- Handle shaft of a hand bolt cutter, between a steel head and a rubber grip. Two per tool, 60,000 a year.
- Datum: the head's shoulder, x along the handle.
- Head: a spigot 15.56 mm in diameter and 32 mm long, with a 1 mm radius at its root. A notch of 4 mm radius crosses each of two opposite sides at x = 20.5 mm, its floor 6.55 mm from the axis.
- Grip: rubber socket of 17.8 mm bore and 111.5 mm depth, mouth at x = 38.5 mm. It must stay on by its own stretch.
- Load: 900 N across the handle at x = 98 mm. The shaft may not turn on the head or pull off.
- The whole tool has a tight mass limit. Outdoor use, with knocks.

Mass rules out a solid bar, so this is S355 tube, 19 mm across with a 2 mm wall, sawn to 38.5 + 111.5 = 150 mm. The outside stretches the rubber by 1.2 mm.

The first 35 mm are reamed to 15.5 mm, a press fit 0.06 mm under the spigot. A 90° countersink, 17 mm wide, makes room for the radius at the spigot's root.

Bending is worst at the spigot's tip, where the wall is still reamed to 1.75 mm: 900 × 66/375 ≈ 160 MPa, against a yield of 355.

Once the tube is pressed on, a round punch dents one side by 1.2 mm at x = 20.5 mm. The wall then lies on the floor of the notch and locks the tube both ways. Powder coat goes on before that, so the dent may mark it.

CAD program (CadQuery, mm):

```python
"""Tube. A round punch, lying across the tube, dents its wall onto the floor of the spigot's notch."""

import cadquery as cq

DRAFT = 5
SPIGOT_D = 15.5
TUBE_D, DENT_X, DENT_DEPTH = 19, 20.5, 1.2
TUBE_WALL = 2
TUBE_L = 150
MOUTH_L = 35
MOUTH_D = 17
NOTCH_R = 4  # the dent fills one of two notches forged across the spigot, so that the tube can neither turn nor slide
DENT_R = NOTCH_R - (TUBE_D - SPIGOT_D) / 2
DENT_Y = TUBE_D / 2 + DENT_R - DENT_DEPTH


def notch(side):
    """The hollow across one side of the spigot, with the dies' draft."""
    return (
        cq.Workplane("XY")
        .moveTo(DENT_X, side * DENT_Y)
        .circle(NOTCH_R)
        .extrude(TUBE_D / 2, both=True, taper=-DRAFT)
    )


def tube_blank():
    return (
        cq.Workplane("YZ")
        .circle(TUBE_D / 2)
        .circle(TUBE_D / 2 - TUBE_WALL)
        .extrude(TUBE_L)
        .faces("<X")
        .workplane(origin=(0, 0, 0))
        .cskHole(SPIGOT_D, MOUTH_D, 90, depth=MOUTH_L)
    )


core = cq.Workplane("YZ").circle((TUBE_D - TUBE_WALL) / 2).extrude(TUBE_L)
punch = (
    cq.Workplane("XY")
    .moveTo(DENT_X, -DENT_Y)
    .circle(DENT_R)
    .extrude(TUBE_D / 2, both=True)
)

result = notch(-1).intersect(core).union(tube_blank()).cut(punch)
```
